- Hollow link between a thruster's can and the hull of a small ROV. Three 1.1 mm motor wires run through it.
- Datum: the mouth of the hull's boss. The boss has a 14 mm seal bore to 6 mm depth, then a 12 mm bore to 13 mm. An M4 locking screw enters from the side, 9.5 mm deep.
- The can is 32 mm across, of aluminium 6061. Its surface lies 4 mm outside the datum, its axis square to the boss, with a 6 mm wire hole facing it. Link and can become one pressure-tight unit.
- Seen along the link, the screw stands 94 degrees round from the propeller's direction: one way to port, the other way to starboard. One part serves both.
- Sea outside to 100 m, proof 15 bar; dry inside. Thrust 7 N along the can.
- The unit must unplug.
- 100 a year.

The link is welded to its can, so it is the same 6061 alloy, turned from bar. A 32 mm saddle is cut across one end to fit the can, and a 6 mm bore continues the can's wire hole.

The other end is a stepped plug, 13.9 and 11.9 mm across, with 0.1 mm of play in the boss's bores. A groove 2 mm wide with an 11.6 mm root squeezes a 1.5 mm O-ring to 1.2 mm. At proof the sea pushes the plug in with 1.5 MPa x 154 mm² = 231 N. The step takes this on 26 mm², so 9 MPa.

The locking screw then only has to stop the plug from turning or backing out. It enters a pocket 4.2 mm across and 1.2 mm deep, on the dry side of the O-ring. There are two pockets, at 94 degrees to either side, so the same piece fits port and starboard. Under a pocket 1.75 mm of wall remains.

The saddle fits the can just as well half a turn round. The pockets would then stand at 86 degrees, 0.8 mm off the screw, and by eye that looks the same as 94. So the plug's end face has a mark, 1 mm across and 0.5 mm deep, on the side that goes toward the propeller. It is drilled in the same clamping as the pockets, and the welder turns it toward the can's open end, where the propeller goes.

CAD program (build123d, mm):

```python
"""Upright stub. z = 0 is the can's surface and z runs into the hull, so the boss's mouth lies at z = 4; x points to the propeller."""

import math
from build123d import *

HULL_D = 100
BOSS_PROUD = 4
BOSS_L = 13
BOSS_SEAL = (14, 6)
BOSS_BORE = 12
BOSS_SCREW_AT = 9.5
BOSS_SLANT = 4  # an upright thruster's set screw is turned so far, for the driver to pass under the stern boss
STUB_BORE = 6
STUB_PLAY = 0.1
STUB_RING_AT = 3.2
STUB_POCKET = (4.2, 1.2)
STUB_HORN = 3
STUB_MARK = (1, 0.5, 4.6)  # width, depth, distance from the axis; shows the welder the propeller's side
LAMP_X = 68
STEM_D = 15
STERN_X = 86
UPRIGHT_REACH = 74
CAN_D = 32


def sin(degrees):
    return math.sin(math.radians(degrees))


def cos(degrees):
    return math.cos(math.radians(degrees))


def polar(r, angle):
    return r * cos(angle), r * sin(angle)


def radial(angle, r, z):
    """A place at radius r and height z whose own z points outward."""
    return Location(Plane((*polar(r, angle), z), x_dir=(0, 0, 1), z_dir=(*polar(1, angle), 0)))


STUB_L = [STERN_X - (HULL_D + CAN_D) / 2] * 2 + [UPRIGHT_REACH - (HULL_D + CAN_D) / 2] * 2 + [LAMP_X - (HULL_D + STEM_D) / 2] * 2  # from can or stem to hull
POCKET_ANGLES = [0, 0, -90 - BOSS_SLANT, 90 + BOSS_SLANT, 0, 0]  # the thrusters' set screws are driven from the aft mouth, the lamps' from the front one


def outline(*corners, plane=Plane.XY):
    """A closed outline. A third number at a corner chamfers it, or rounds it if negative."""
    with BuildSketch(plane) as sketch:
        Polygon(*[corner[:2] for corner in corners], align=None)
        for x, y, size in (corner for corner in corners if len(corner) == 3):
            vertex = sketch.vertices().sort_by_distance((x, y, 0))[0]
            if size > 0:
                chamfer(vertex, size)
            else:
                fillet(vertex, -size)
    return sketch.sketch


def half_section(*corners):
    """The half section of a turned piece, from (radius, z) corners."""
    return outline(*corners, plane=Plane.XZ)


GLANDS = {1.5: (2, 1.2), 2: (2.7, 1.55), 2.5: (3.3, 1.95)}  # O-ring cord: groove width, depth from the mating face


def ring_groove(r, mating_d, z, cord, depth=None):
    """Corners of an O-ring groove about z, in a face of radius r, for an outline that runs toward +z."""
    width, depth = GLANDS[cord][0], depth or GLANDS[cord][1]
    root = mating_d / 2 + (-depth if r < mating_d / 2 else depth)
    return [(r, z - width / 2), (root, z - width / 2), (root, z + width / 2), (r, z + width / 2)]


saddle = CAN_D
gap = STUB_L[2]
pockets = POCKET_ANGLES[2:4]

r, tail, mouth = (BOSS_SEAL[0] - STUB_PLAY) / 2, (BOSS_BORE - STUB_PLAY) / 2, gap - BOSS_PROUD
shoulder, end = mouth + BOSS_SEAL[1], mouth + BOSS_L
with BuildPart() as piece:
    revolve(half_section((STUB_BORE / 2, -STUB_HORN), (r, -STUB_HORN), *ring_groove(r, BOSS_SEAL[0], mouth + STUB_RING_AT, 1.5), (r, shoulder, 0.3), (tail, shoulder), (tail, end, 0.5), (STUB_BORE / 2, end, 0.8)), Axis.Z)
    with Locations((0, 0, -saddle / 2)):
        Cylinder(saddle / 2, 4 * r, rotation=(0, 90, 0), mode=Mode.SUBTRACT)
    with Locations(*[radial(angle, tail, mouth + BOSS_SCREW_AT) for angle in pockets]):
        Hole(STUB_POCKET[0] / 2, STUB_POCKET[1])
    with Locations((STUB_MARK[2], 0, end)):
        Hole(STUB_MARK[0] / 2, STUB_MARK[1])

result = piece.part
```
